- Takes all thrust of a ball screw into the base of a linear axis: 1.0 kN either way.
- Datum: floor of a groove in the base, 12.15 wide, 0.5 deep, and a 4 mm dowel socket in it, 4.3 deep. Screw axis 30.5 above the floor, parallel to it within hundredths.
- Base: M4 screws from below on the centre line, 6.5 either side of the dowel, reaching 7.2 above the floor.
- Bearings: two, 26 outside, 8 wide each, from 9.5 tailward to 6.5 motorward of the dowel. Outer-ring face free outside 20.6.
- Cap: 30 square, M3 screws on a 23 square reaching 6 in. It covers the last 1.2 of the bearings and must not touch the support.
- Carriage stops against a flat face 11 tailward. The guide rail ends 16 tailward.
- Payload passes 50.5 above the floor.
- 1,000 a year.

The thrust acts 30.5 mm up, so it tips the support with 31 N m. A 10 mm upright alone gives the screws too short a lever. A foot 12 long and 8 high toward the motor makes the seat 22 mm long, and the farther M4 takes 31,000 × 17.5 / (17.5² + 4.5²) = 1.7 kN. Where the upright meets the foot, 1,000 N × 22 mm on 40 × 10 mm is 33 MPa, low for 6061-T6.

Only a 12.1 mm tongue touches the base; the rest of the sole is relieved 0.2 mm, so the extruded top can't tilt it. The tongue's face and the 26 H7 bearing seat are milled in one set-up and held to ±0.02 mm, which keeps the screw parallel.

One bore takes both bearings against a 1.5 mm lip. A 30 mm square boss lengthens the upright by 5.3 mm to hold them and gives the cap screws 8 mm of thread. It ends 1 mm short of the cap.

CAD program (CadQuery, mm):

```python
"""Bearing support, drawn with y up and z toward the motor.

y = 0 is the base's top, 0.5 above the groove's floor; z = 0 is the tailward face, and the dowel stands at z = 11.
"""

from math import radians, tan
import cadquery as cq

PITCH = {2: 0.4, 2.5: 0.45, 3: 0.5, 4: 0.7, 5: 0.8, 6: 1}
DRILL_ANGLE = 140
EDGE = 0.3  # broken edges
LEAD_IN = 0.5  # mouths of seats, ends of shafts
REAM_STOCK, REAM_ROOM = 0.2, 1  # a reamer's pilot hole is so much narrower and deeper
DOWEL_PRESS = 0.02  # the hole that holds a dowel is reamed so much under it
AXIS_H = 50  # screw axis above the base's underside
BASE_W = 40
BASE_H = 20
SEAT_W, SEAT_DEPTH = 12.15, 0.5  # one milled seat carries the bearing support and the MGN12 rail, which is laid against one flank
SUPPORT_H, SUPPORT_T, SUPPORT_R = 45, 10, 5
FOOT_L, FOOT_H = 12, 8
SUPPORT_L = SUPPORT_T + FOOT_L
TONGUE_W, SOLE_GAP = SEAT_W - 0.05, 0.2  # the tongue stands in the milled seat, the sole clears the extruded top
SUPPORT_SCREWS, SUPPORT_THREAD = [SUPPORT_L / 2 + k * 6.5 for k in (-1, 1)], 10  # M4 from below, in line with the thrust
DOWEL_D = 4
DOWEL_IN = 6
DRIVE_BEARING_D = 26
LIP_D = 22  # the first bearing shows through the lip that it stands on
LIP_T = 1.5
BOSS_W, BOSS_R, BOSS_L = 30, 3.5, 5.3  # on the support's motor side; the cap has its outline
CAP_HOLES = [(i * (BOSS_W / 2 - BOSS_R), k * (BOSS_W / 2 - BOSS_R)) for i in (-1, 1) for k in (-1, 1)]
CAP_THREAD = 8  # M3, tightened to 0.5 N m
BOSS_END = SUPPORT_T + BOSS_L


def downward(tool, x, y, z):
    """A tool set at a place on a piece's underside, whose z points down."""
    return tool.rotate((0, 0, 0), (1, 0, 0), 90).translate((x, y, z))


def turned(points):
    """A solid of revolution about z from (radius, z) corners."""
    return cq.Workplane("XZ").polyline(points).close().revolve(360, (0, 0, 0), (0, 1, 0))


def tap_drill(size):
    return size - PITCH[size]


def drilled_depth(size, thread):
    return thread + 3 * PITCH[size]


def point(d):
    """Length of a drill's point."""
    return d / 2 / tan(radians(DRILL_ANGLE / 2))


def blind_hole(d, depth, drill_d, drill_depth):
    """A tapped or reamed hole down from z = 0, with its pilot hole and the drill's point."""
    return turned([(0, 0), (d / 2, 0), (d / 2, -depth), (drill_d / 2, -depth), (drill_d / 2, -drill_depth), (0, -drill_depth - point(drill_d))])


def tapped_hole(size, thread):
    return blind_hole(size, thread, tap_drill(size), drilled_depth(size, thread))


def dowel_hole(d, depth, fit=0):
    return blind_hole(d + fit, depth, d - REAM_STOCK, depth + REAM_ROOM).union(seat(d + fit, 1, EDGE))


def seat(d, depth, lead_in=LEAD_IN):
    """A flat-bottomed bore down from z = 0 with a chamfered mouth."""
    return turned([(0, 0), (d / 2 + lead_in, 0), (d / 2, -lead_in), (d / 2, -depth), (0, -depth)])


upright = (
    cq.Workplane("XY")
    .box(BASE_W, SUPPORT_H - SOLE_GAP, SUPPORT_T, centered=(True, False, False))
    .edges("|Z and >Y")
    .fillet(SUPPORT_R)
    .translate((0, SOLE_GAP, 0))
)
foot = cq.Workplane("XY", origin=(0, SOLE_GAP, 0)).box(
    BASE_W, FOOT_H - SOLE_GAP, SUPPORT_L, centered=(True, False, False)
)
tongue = cq.Workplane("XY", origin=(0, -SEAT_DEPTH, 0)).box(
    TONGUE_W, SOLE_GAP + SEAT_DEPTH, SUPPORT_L, centered=(True, False, False)
)
boss = (
    cq.Workplane("XY", origin=(0, AXIS_H - BASE_H, SUPPORT_T))
    .box(BOSS_W, BOSS_W, BOSS_L, centered=(True, True, False))
    .edges("|Z")
    .fillet(BOSS_R)
)

support = (
    upright.union(foot)
    .union(tongue)
    .union(boss)
    .cut(seat(DRIVE_BEARING_D, BOSS_END - LIP_T).translate((0, AXIS_H - BASE_H, BOSS_END)))
)
for x, y in CAP_HOLES:
    support = support.cut(tapped_hole(3, CAP_THREAD).translate((x, AXIS_H - BASE_H + y, BOSS_END)))
support = support.cut(
    seat(LIP_D, SUPPORT_T, EDGE).rotate((0, 0, 0), (0, 1, 0), 180).translate((0, AXIS_H - BASE_H, 0))
)
for z in SUPPORT_SCREWS:
    support = support.cut(downward(tapped_hole(4, SUPPORT_THREAD), 0, -SEAT_DEPTH, z))
support = support.cut(downward(dowel_hole(DOWEL_D, DOWEL_IN, -DOWEL_PRESS), 0, -SEAT_DEPTH, SUPPORT_L / 2))

result = support
```
